A slope mower's upper frame has a long member on each side. It carries deck lift, tank and covers, and passes their weight to three posts.

Positions run from the middle of its length, plus to the rear; heights from its top face.

- Length: 492 mm each way.
- Posts 50 mm wide lie on the outer face, centred at -352, +59 and +267. Their heads end 19.5 mm below the top.
- Cross members 40 mm wide meet the inner face at -472 and +354.
- A fender hangs on the outer face by five M5 screws, at 0, ±220 and ±440, 8.5 mm below the top. They are fitted from outside, after painting.
- Lift brackets and arms inboard leave at most 45 mm of width.
- Load: 2.5 kN midway between the first two posts, from bumps.
- Rain and wet cuttings.
- 600 a year.

The posts, cross members and lift brackets all want flat faces to weld to, so a square hollow section suits better than a round tube or an open channel. I take 40 × 40 × 2.5 mm in S355, sawn to 984 mm.

The longest span is 411 mm. With 2.5 kN in its middle the moment is 2,500 × 0.411 / 4 = 257 N m, which gives about 63 MPa. A depth of 40 mm also leaves 20.5 mm of each post's head beside the rail. The lowest 5 mm of that is the rail's rounded corner, so 15.5 mm lies against the flat wall, enough for a weld along both sides.

The fender's screws need threads in a 2.5 mm wall that can be reached only from outside. Five 7 mm holes take M5 blind rivet nuts. They pass through the outer wall alone, so the inner wall stays whole. Both ends are cut square.

The model, in OpenSCAD:

```openscad
/*
Side rail. Centred on its length; its +y wall takes the rivet nuts for the fender's screws.

z = 0 is the tube's axis, 20 mm below its top face. RAIL_TOP, RAIL_X, RAIL_Z and the FENDER_SCREW
places count from the upper frame's own origin, whose z = 0 is the fenders' top, and are shifted to
the rail's middle and axis below.
*/

$fn = 96;

RAIL = [40, 40, 2.5];
RAIL_TOP = 18;
RAIL_X = [-460, 524];
RAIL_Z = RAIL_TOP - RAIL[1] / 2;
FENDER_SCREW_Z = 9.5;
FENDER_SCREW_XS = [for (i = [-2:2]) (RAIL_X[0] + RAIL_X[1]) / 2 + 220 * i];
RIVET_NUT = [7, 12];

module rounded_rectangle(width, height, radius) {
    offset(r = radius)
        square([width - 2 * radius, height - 2 * radius], center = true);
}

// A hollow section with outside corners of two walls' radius.
module tube_section(width, height, wall) {
    difference() {
        rounded_rectangle(width, height, 2 * wall);
        rounded_rectangle(width - 2 * wall, height - 2 * wall, wall);
    }
}

middle = (RAIL_X[0] + RAIL_X[1]) / 2;
half = (RAIL_X[1] - RAIL_X[0]) / 2;

difference() {
    rotate([90, 0, 90])
        linear_extrude(height = 2 * half, center = true)
            tube_section(RAIL[0], RAIL[1], RAIL[2]);

    for (x = FENDER_SCREW_XS)
        translate([x - middle, 0, FENDER_SCREW_Z - RAIL_Z])
            rotate([-90, 0, 0])
                cylinder(d = RIVET_NUT[0], h = RAIL[0]);
}
```
